- Locates a vertical shaft endwise: one sits against the inner side of each end bearing. Two per machine, 120 a year.
- Shaft: 20 mm, ground, plain at this place. The collar's height on it is found at assembly with a gauge, to leave 0.2 mm of end float.
- Bearing 6204: the inner ring is 28.6 mm across. The collar turns with it and must touch nothing else of the bearing.
- Room, from the bearing's face: 46 mm across and 12 mm along the shaft.
- Load: up to 250 N along the shaft, in either direction, from the weight of the rotating parts or the springs under them.
- It is set from the side with a hand tool.

The position is found only at assembly, so a shoulder or cross hole in the shaft won't do. A collar with a set screw can slide until the gauge fits.

It is turned from 11SMnPb30 and blackened: 36 mm across, 10 mm long, with a 20.05 mm bore. A nose 27 mm in diameter and 1 mm high meets the bearing. Being smaller than the 28.6 mm inner ring, it touches that ring alone, and the step keeps the wider body off the seal and outer ring.

One M5 thread enters at 5.5 mm, the middle of the body behind the nose. The wall gives it about 8 mm of length, enough for a whole M5 × 8 screw. Whether one screw holds 250 N on the ground shaft is to be confirmed by a push test.

The part in build123d (millimetres):

```python
"""Shaft collar. Its nose, on z = 0, touches the bearing's inner ring alone."""

from build123d import *

EDGE = 0.5  # the chamfer on turned edges
SHAFT_D = 20
SHAFT_FIT = 0.05
COLLAR_D, COLLAR_H, COLLAR_NOSE, COLLAR_SCREW_Z = 36, 10, (27, 1), 5.5


def outline(plane, points):
    """A closed outline; a third number rounds that corner."""
    if sum(a[0] * b[1] - a[1] * b[0] for a, b in zip(points, points[1:] + points[:1])) < 0:
        points = points[::-1]
    with BuildSketch(plane) as sketch:
        Polygon(*[p[:2] for p in points], align=None)
        for p in points:
            if len(p) > 2 and p[2]:
                fillet(sketch.vertices().sort_by_distance((p[0], p[1], 0))[0], p[2])
    return sketch.sketch


def holes(plane, places, d):
    with BuildSketch(plane) as sketch:
        with Locations(*places):
            Circle(d / 2)
    return sketch.sketch


def turned(points):
    """Revolves a half section [(r, z), ...] about z."""
    with BuildPart() as piece:
        revolve(outline(Plane.XZ, points), Axis.Z)
    return piece.part


def bore_of(d, height):
    """The inner edge of a hub's half section, downward, with a lead-in at each end."""
    return [(d / 2 + EDGE, height), (d / 2, height - EDGE), (d / 2, EDGE), (d / 2 + EDGE, 0)]


nose, step, r = COLLAR_NOSE[0] / 2, COLLAR_NOSE[1], COLLAR_D / 2
with BuildPart() as collar:
    add(turned([*bore_of(SHAFT_D + SHAFT_FIT, COLLAR_H), (nose, 0), (nose, step), (r - EDGE, step), (r, step + EDGE), (r, COLLAR_H - EDGE), (r - EDGE, COLLAR_H)]))
    extrude(holes(Plane.YZ, [(0, COLLAR_SCREW_Z)], 5), COLLAR_D, mode=Mode.SUBTRACT)

result = collar.part
```
